Design the blade for a two-bladed drone rotor that turns clockwise, seen from above. Datum: the blade's pivot axis at mid-thickness of its root.

- The pivot is 25 mm from the rotor's axis, and the tip runs 356 mm beyond it.
- Pivot sleeve: 7.97 mm. The root turns between two 20 mm friction discs, 10 mm apart.
- For stowing it swings at least 90° each way. Two 7 mm screw heads stand 15.8 mm inboard of the pivot and 9.2 mm to each side.
- One blade lifts 32 N at 2,800 rpm in hover, and 67 N at 4,000 rpm for seconds, when it takes 2.5 N m.
- Rain, grit and knocks in handling.
- Blades are paired by weight, so copies must be alike.
- 360 a year.

Repeatable weight and a twisted shape point to moulding. PA6 with 30% glass is stiff enough and tolerates knocks.

The root is 22 mm wide and 10 mm thick, with an 8.2 mm eye. At that width its flank meets a screw head at about 97°, so the heads serve as stops beyond the 90° asked.

The neck leaves the root at nearly full section, because it carries lift and spin pull together. The pull is estimated at 1.9 kN at 4,000 rpm and is still to be tested. Solid plastic this thick would sink and hold voids. Two pockets from below therefore leave a 4 mm roof and three full-depth ribs, and the eye is cored from both faces to a 4 mm web.

Further out the chord peaks at 60 mm, 92 mm from the pivot, and tapers to 14. Twist falls from 18° to 7° at the tip, where the air meets the blade faster and flatter. Root and pockets have 1° of draft.

The model, in build123d:

```python
"""Cw blade."""

import math
from functools import cache
from build123d import *

PROP_R = 381
BLADE_PIVOT = 25
ROOT_W, ROOT_T, ROOT_END, ROOT_WALL, ROOT_WEB, ROOT_DRAFT = 22, 10, 17, 2.6, 4, 1
ROOT_HOLE, ROOT_CORE_ARC = 8.2, 236
NECK_START, NECK_RIB, NECK_ROOF, NECK_CORNER = 6.5, 4, 4, 2.2
NECK_CORES = ((1, ((24, 6.6), (44, 11), (80, 11))), (-1, ((20, 6.6), (44, 14), (80, 9))))  # toward the leading and the trailing edge: from the pivot, and out
TRAILING_EDGE = 0.8
STATIONS = 30
BLADE_ROWS = (  # from the pivot: chord, leading edge, twist, thickness, camber in %, height, share of the neck's full section
    (6, 21.4, 10.7, 0, 9.7, 0, 0, 1), (ROOT_END, 21.4, 10.7, 0, 9.7, 0, 0, 1), (26, 23.5, 11.3, 2, 9.3, 0, 0, 1), (40, 33, 14, 12, 7.6, 1.5, 0, 0.5), (62, 50, 20, 18, 5.6, 3.5, 0.5, 0),
    (92, 60, 24, 18, 4.4, 4, 1, 0), (150, 58, 23, 13.5, 4, 4.5, 0.5, 0), (220, 50, 20, 10.5, 3.3, 4.5, -1, 0),
    (290, 39, 14, 8.5, 2.5, 4.5, -3, 0), (335, 28, 7, 7.5, 1.9, 4, -5, 0), (PROP_R - BLADE_PIVOT, 14, -3, 7, 1.4, 3, -6, 0))
NECK_SECTION = (0, 0.5, 0.82, 0.96, 1, 1, 1, 0.94, 0.55)  # thickness from the leading to the trailing edge, where the neck fills the root
UP = (0, 0, 1)


def blade_stations():
    """Rows at close steps, on curves through BLADE_ROWS that never overshoot them."""
    rates = [[(q - p) / (b[0] - a[0]) for p, q in zip(a, b)] for a, b in zip(BLADE_ROWS, BLADE_ROWS[1:])]
    slopes = [rates[0], *([2 * p * q / (p + q) if p * q > 0 else 0 for p, q in zip(a, b)] for a, b in zip(rates, rates[1:])), rates[-1]]
    first, last, rows = BLADE_ROWS[0][0], BLADE_ROWS[-1][0], []
    for i in range(STATIONS + 1):
        u = i / STATIONS
        x = first + (last - first) * (u - 0.09 * math.sin(2 * math.pi * u))
        k = max(j for j in range(len(rates)) if BLADE_ROWS[j][0] <= x + 1e-9)
        h = BLADE_ROWS[k + 1][0] - BLADE_ROWS[k][0]
        t = (x - BLADE_ROWS[k][0]) / h
        rows.append([(1 + 2 * t) * (1 - t) ** 2 * a + t * (1 - t) ** 2 * h * p + t * t * (3 - 2 * t) * b + t * t * (t - 1) * h * q
                     for a, b, p, q in zip(BLADE_ROWS[k], BLADE_ROWS[k + 1], slopes[k], slopes[k + 1])])
    return rows


def camber_point(row, u, hand):
    """On the mean line of a section, u chords behind its leading edge."""
    x, chord, lead, twist, _, camber, height, _ = row
    y = lead - u * chord
    return Vector(x, hand * y, height + y * math.tan(math.radians(twist)) + camber / 100 * chord * 4 * u * (1 - u))


def aerofoil(row, hand):
    points = []
    for k in range(-8, 9):
        u = 1 - math.cos(math.pi * k / 16)
        half = (row[4] - TRAILING_EDGE * 0.6) * 1.3 * math.sqrt(u) * (1 - u) + TRAILING_EDGE / 2 * math.sqrt(u)
        half += row[7] * (NECK_SECTION[abs(k)] * row[4] / 2 - half)
        points.append(camber_point(row, u, hand) + Vector(0, 0, math.copysign(half, k)))
    return Wire([Edge.make_spline(points, parameters=list(range(len(points)))), Edge.make_line(points[-1], points[0])])


def root_plan():
    with BuildSketch() as plan:
        Circle(ROOT_W / 2)
        Rectangle(ROOT_END, ROOT_W, align=(Align.MIN, Align.CENTER))
        fillet(plan.vertices().group_by(Axis.X)[-1], 1)
    return plan.sketch


@cache
def wing(hand):
    return Solid.make_loft([aerofoil(row, hand) for row in blade_stations()])


def neck_cores(hand):
    """Two shallow pockets under root and neck leave a roof and three ribs of full depth"""
    with BuildPart() as cores:
        for side, edge in NECK_CORES:
            outline = [(NECK_START, NECK_RIB / 2), (NECK_START, edge[0][1]), *edge, (edge[-1][0], NECK_RIB / 2)]
            with BuildSketch(Plane.XY.offset(-ROOT_T)) as plan:
                Polygon(*[(x, side * hand * y) for x, y in outline][::-side * hand], align=None)
                fillet(plan.vertices(), NECK_CORNER)
            extrude(amount=2 * ROOT_T, dir=UP, taper=ROOT_DRAFT)
        add(wing(hand).moved(Pos(0, 0, -NECK_ROOF)), mode=Mode.INTERSECT)
    return cores.part


hand = -1

with BuildPart() as body:
    for side in (1, -1):
        extrude(root_plan(), amount=ROOT_T / 2, dir=(0, 0, side), taper=ROOT_DRAFT)
    add(wing(hand))
    add(neck_cores(hand), mode=Mode.SUBTRACT)
    for side in (1, -1):  # the eye is cored from both faces
        with BuildSketch(Plane.XY.offset(side * ROOT_T / 2)):
            SlotArc(Edge.make_circle((ROOT_W + ROOT_HOLE) / 4, start_angle=180 - ROOT_CORE_ARC / 2, end_angle=180 + ROOT_CORE_ARC / 2), (ROOT_W - ROOT_HOLE) / 2 - 2 * ROOT_WALL)
        extrude(amount=-side * (ROOT_T - ROOT_WEB) / 2, taper=ROOT_DRAFT, mode=Mode.SUBTRACT)
    Hole(ROOT_HOLE / 2)

result = body.part
```
